At the centre of a double-sided lapping machine, this gear turns at 59 rpm and drives four carriers of 52 teeth, module 1.5, whose centres lie 81 mm from its axis; carriers and work are up to 12 mm thick and lie on a plate of 90 mm bore that may wear by 3 mm. With z in mm from that plate's new face, it stands on a shoulder at z = -12 on a 32 shaft, which ends at z = 4.5 and has two opposite low keys of 6 x 4 x 14 from z = -11 to z = 3, over a sealed 56 tube ending at z = -14, and it holds a 20 x 40 x 7 lip seal for an inner shaft. Above, drive dogs sweep outside radius 32.5 at z = 15.3, sinking 3 with wear, and a driver at z = 16 has a ring groove 4 deep from radius 18 to 26; abrasive slurry of pH 6 to 11 covers everything, a jam brings 100 N m, and 120 are needed a year.

The centres fix the teeth: 2 x 81 / 1.5 - 52 = 56. They run from z = -4 to z = 12, so they hold 12 mm work and still mesh once the plate has worn 3 mm. Going higher would meet the sinking dogs. Their 87 mm tip circle clears the plate's bore by 1.5 mm.

Slurry decides the rest. I use 420 stainless, which resists rust and can be induction hardened at the teeth against the abrasive. Under the teeth a 66 mm hub reaches down as a skirt, 5 mm past the end of the sealed tube. On top a dam, 6 mm high, stands round the lip seal and reaches 2 mm into the driver's groove, so slurry has to climb to get in.

Each key has 8 x 1.5 mm of straight flank in the hub. Two carry the jam at 100 N m / 16 mm / 2 / 12 mm² = 260 MPa; one would see twice that and yield. A set screw under the teeth presses on a key and keeps the gear down.

CAD program (CadQuery, mm):

```python
"""Sun gear. The body's origin is on the axis at the foot of the hub, which is z = -19 in the brief.
The constants give heights in the machine, where the plate's new face is at 454."""

from math import acos, cos, degrees, pi, radians, sin, tan
import cadquery as cq

KEY_W, KEY_H, KEY_DEPTH = 6, 4, 2.5
KEYWAY_R = 0.5
KEY_PLAY = 0.3
ROOT_R, HUB_R, RECESS_R = 0.6, 1, 0.5
EDGE, LEAD = 0.5, 0.3
BACKLASH = 0.1
SUN_BORE = 32
SEAL_W = 7
SUN_SEAT_Z = 442
SUN_SCREW_Z = 446.5
SUN_SCREW_D = 5
HEAD_MODULE = 1.5
SUN_TEETH = 56
SUN_TOP = 466  # the dogs clear it until the plates have worn 3
SUN_Z, SUN_TEETH_Z, SUN_HUB_D = 435, 450, 66
SUN_SKIRT_BORE, CORE_SEAL_D = 59, 40
DAM_D, DAM_BORE, DAM_TOP = 48, 41, 472  # round the core shaft's seal


def polar(radius, angle):
    return radius * cos(radians(angle)), radius * sin(radians(angle))


def toothed(module, teeth):
    """Involute outline, 20 degrees, with a tooth on +x."""
    pitch, pressure, step = module * teeth / 2, radians(20), 360 / teeth
    base = pitch * cos(pressure)
    outer, inner = pitch + module, pitch - 1.25 * module
    thickness = pi * module / 2 - BACKLASH

    def half(r):
        roll = acos(min(base / r, 1))
        return degrees(thickness / (2 * pitch) + tan(pressure) - pressure - tan(roll) + roll)

    falling = [polar(r, half(r)) for r in (outer, pitch, inner)]
    rising = [polar(r, step - half(r)) for r in (inner, pitch, outer)]
    outline = (
        cq.Workplane("XY")
        .lineTo(*polar(outer, -half(outer)))
        .threePointArc((outer, 0), falling[0])
        .threePointArc(falling[1], falling[2])
        .threePointArc(polar(inner, step / 2), rising[0])
        .threePointArc(rising[1], rising[2])
        .close()
    )
    sector = cq.Face.makeFromWires(outline.val())
    roots = sorted(sector.Vertices(), key=lambda v: v.Center().Length)[1:3]
    sector = sector.fillet2D(ROOT_R, roots)
    arcs = [edge for edge in sector.Edges() if edge.geomType() == "CIRCLE"]
    return cq.Wire.assembleEdges(
        [arc.rotate(cq.Vector(0, 0, 0), cq.Vector(0, 0, 1), k * step) for k in range(teeth) for arc in arcs]
    )


def turned(points):
    """Body turned about z from its half section."""
    return cq.Workplane("XZ").polyline(points).close().revolve(360, (0, 0, 0), (0, 1, 0))


def rim(body, diameter, z):
    """The round edge of that size at that height."""
    return [
        edge
        for edge in body.edges("%CIRCLE").vals()
        if abs(2 * edge.radius() - diameter) + abs(edge.Center().z - z) < 0.001
    ]


# heights above the foot of the hub
seat = SUN_SEAT_Z - SUN_Z
teeth_z = SUN_TEETH_Z - SUN_Z
top = SUN_TOP - SUN_Z
seal = top - SEAL_W
dam_top = DAM_TOP - SUN_Z

# the hub skirts the seal below, and a dam keeps slurry from its own
hub_r, dam_r = SUN_HUB_D / 2, DAM_D / 2
hub = turned([
    (0, 0),
    (hub_r - EDGE, 0),
    (hub_r, EDGE),
    (hub_r, top),
    (dam_r, top),
    (dam_r, dam_top - EDGE),
    (dam_r - EDGE, dam_top),
    (0, dam_top),
])
sun = (
    cq.Workplane("XY")
    .add(toothed(HEAD_MODULE, SUN_TEETH))
    .toPending()
    .extrude(top - teeth_z)
    .translate((0, 0, teeth_z))
    .union(hub)
)
sun = sun.newObject(rim(sun, SUN_HUB_D, teeth_z) + rim(sun, DAM_D, top)).fillet(HUB_R)

# stepped through bore, with lead-ins at both mouths and at the seat
skirt_r, bore_r, seal_r, mouth_r = SUN_SKIRT_BORE / 2, SUN_BORE / 2, CORE_SEAL_D / 2, DAM_BORE / 2
sun = sun.cut(turned([
    (0, 0),
    (skirt_r + LEAD, 0),
    (skirt_r, LEAD),
    (skirt_r, seat),
    (bore_r + LEAD, seat),
    (bore_r, seat + LEAD),
    (bore_r, seal - LEAD),
    (bore_r + LEAD, seal),
    (seal_r, seal),
    (seal_r, top),
    (mouth_r, top),
    (mouth_r, dam_top - LEAD),
    (mouth_r + LEAD, dam_top),
    (0, dam_top),
]))
sun = sun.newObject(rim(sun, SUN_SKIRT_BORE, seat) + rim(sun, CORE_SEAL_D, seal)).fillet(RECESS_R)

# two opposite keyways
reach = SUN_BORE / 2 - KEY_DEPTH + KEY_H + KEY_PLAY
keyways = cq.Workplane("XY").rect(2 * reach, KEY_W).extrude(top).edges("|Z").fillet(KEYWAY_R)
sun = sun.cut(keyways)

# set screw, through to the keyway on +x
screw = (
    cq.Workplane("YZ", origin=(hub_r, 0, SUN_SCREW_Z - SUN_Z))
    .circle(SUN_SCREW_D / 2)
    .extrude(-hub_r)
)
result = sun.cut(screw)
```
